Please design the platform for the electronics inside a hollow plinth. Measure from the plinth's vertical axis, x right, y to the rear.

The walls' inner faces are 314 mm apart and have grooves 9 mm deep and 18.2 mm high for this part. A 20 mm square batten stands in each corner. Below, at (±105, ±75), are four M8 bolts that must be tightened from above with a socket driver after everything is fitted. A 5 mm power lead comes up near (20, 135), with its 8 x 6 mm plug already on.

On top sit a tray of boards, under 1 kg, with 3.9 mm screws at (±58, ±103), and a lead clip with one such screw at (50, 145). Warm air should be able to rise past. One is needed a year.

The grooves call for an 18 mm board. MDF is cheap, flat and routes in one set-up; the load under 1 kg hardly matters.

The panel is 331.6 mm across, 8.8 mm into each groove, and notched at the corners with 0.2 mm of play to the battens. A round cutter can't leave a sharp inner corner, so each notch is relieved by a 4.5 mm radius. Otherwise the square battens would catch.

Four 60 mm holes lie over the bolts. They pass a socket with room to see the head, and let air rise. A slot of 36 x 10 mm at (20, 135) takes the lead, plug first.

The five screw pilots are 2.7 mm wide and 14 mm deep, from above, which leaves 4 mm of board under them.

The model, in CadQuery:

```python
"""Shelf."""

import cadquery as cq

PLINTH = 350
BOARD, GROOVE, FIT = 18, 9, 0.2  # MDF panels, depth of their grooves, play in them
INSIDE = PLINTH / 2 - BOARD
FLOOR_PANEL = 2 * (INSIDE + GROOVE - FIT)
ANCHOR_PITCH = (210, 150)
BATTEN = 20
SHELF_HOLE = 60  # one over each hold-down bolt, for the socket driver and for air
LEAD_SLOT, LEAD_SLOT_AT, SHELF_CLIP_X = (36, 10), (20, 135), 50  # the 12 V lead comes up through the shelf, plug first, and is clipped to it
CLIP_SCREW = 10
TRAY_SCREWS = (116, 206)
PILOT = {2.9: 2, 3: 2, 3.5: 2.5, 3.9: 2.7, 4: 2.7}
PILOT_DEEP = 14


def corners(x, y=None):
    """Four points, x by y apart."""
    return [(a * x / 2, b * (y or x) / 2) for a in (-1, 1) for b in (-1, 1)]


def shelf_board():
    """Notched at its corners for the battens; each notch is relieved by the cutter's radius."""
    notch = INSIDE - BATTEN - FIT
    return (
        cq.Workplane("XY")
        .rect(FLOOR_PANEL, 2 * notch)
        .extrude(BOARD)
        .union(cq.Workplane("XY").rect(2 * notch, FLOOR_PANEL).extrude(BOARD))
        .faces(">Z")
        .workplane(origin=(0, 0, BOARD))
        .pushPoints(corners(2 * (notch + 2.5)))
        .circle(4.5)
        .cutThruAll()
    )


SHELF_SCREWS_AT = [*corners(*TRAY_SCREWS), (SHELF_CLIP_X, LEAD_SLOT_AT[1] + CLIP_SCREW)]

result = (
    shelf_board()
    .faces(">Z")
    .workplane(origin=(0, 0, BOARD))
    .pushPoints(corners(*ANCHOR_PITCH))
    .hole(SHELF_HOLE)
    .pushPoints([LEAD_SLOT_AT])
    .slot2D(*LEAD_SLOT)
    .cutThruAll()
    .pushPoints(SHELF_SCREWS_AT)
    .hole(PILOT[3.9], PILOT_DEEP)
)
```
